A drone is serviced and shown on a table, resting level on three identical loose supports.
- Two of them carry a flat-bottomed duct, 20 mm wide with corners rounded by 5 mm; a wider boom begins 11 mm above the duct's underside. The third carries a round tube of 16 mm. All three undersides are at the same height.
- Propeller blades can reach 107 mm below that height and should stay at least 100 mm above the table.
- Along the third support's tube, only 56 mm is free.
- Load: up to 12 N on each, set down by hand.
- It mustn't topple sideways when someone works on a wing, nor let the drone slide off sideways.
- The printer takes 250 mm in each direction.
- Indoors, cheap, 300 a year.

Blade clearance asks for at least 207 mm. The support floor is at 235 mm, which leaves 128 mm under the blades, and the whole stand is 245 mm tall and still fits the printer lying down.

One fork suits both shapes. It is 21 mm wide with 5 mm rounded corners, so the duct has 0.5 mm each side; the tube has 2.5 mm. It is 10 mm deep, and the prongs stop 1 mm below the wider boom.

Sideways, a foot 152 mm wide and an 8 mm gusset hold it upright. Along the drone it is 48 mm deep, to fit the 56 mm on the tube. That is its weak direction: a push of about 48 / 235, a fifth of the load, tips it.

With 12 N to carry, the post can be almost empty. It is plain PLA with three long cells, 0.9 and 1.2 mm walls, printed on its back. The cells' upper corners are chamfered by 3 mm, which shortens the bridges to 8.8 mm.

The model, in build123d:

```python
"""Stand. Lying on its back: x is its height, z runs toward its front."""

from build123d import *

ADD = Mode.ADD
CUT = Mode.SUBTRACT
WEB = 0.9
STAND_H, POST_W, FORK_W, FORK_DEPTH = 245, 48, 21, 10
FOOT_W, FOOT_H, FOOT_CHAMFER = 152, 22, 8
GUSSET_W, GUSSET_H, GUSSET_T = 128, 106, 8
STAND_WALL, STAND_CELL = 1.2, 14.8


def about(middle, width):
    return middle - width / 2, middle + width / 2


def block(xs, ys, zs, mode=ADD, at=Pos()):
    """A box between three pairs of limits."""
    low, high = zip(*map(sorted, (xs, ys, zs)))
    add(at * Solid.make_box(*(b - a for a, b in zip(low, high)), Plane(low)), mode=mode)


def prism(plane, points, span, mode=ADD, at=Pos()):
    """A polygon on a plane, extruded between two offsets."""
    face = Face(Wire.make_polygon([plane.from_local_coords((u, v, span[0])) for u, v in points]))
    add(at * Solid.extrude(face, plane.z_dir * (span[1] - span[0])), mode=mode)


pitch = STAND_CELL + WEB
with BuildPart() as stand:
    block((0, FOOT_H), about(0, FOOT_W), (0, POST_W))
    chamfer(stand.edges().filter_by(Axis.X), FOOT_CHAMFER)
    block((0, STAND_H), about(0, POST_W), (0, POST_W))
    prism(Plane.XY, [(FOOT_H, GUSSET_W / 2), (FOOT_H, -GUSSET_W / 2), (GUSSET_H, -POST_W / 2), (GUSSET_H, POST_W / 2)], (0, GUSSET_T))
    with BuildSketch(), Locations((STAND_H, 0)):
        RectangleRounded(2 * FORK_DEPTH, FORK_W, 5)
    extrude(amount=POST_W, mode=CUT)
    for k in range(-3, 4):
        with BuildSketch(Plane.YZ) as cell:
            with Locations((k * pitch, POST_W / 2)):
                Rectangle(STAND_CELL, POST_W - 2 * STAND_WALL)
            chamfer(cell.vertices().group_by(Axis.Y)[-1], 3)
        extrude(amount=(STAND_H - FORK_DEPTH if abs(k) < 2 else FOOT_H) - 2, mode=CUT)

result = stand.part
```
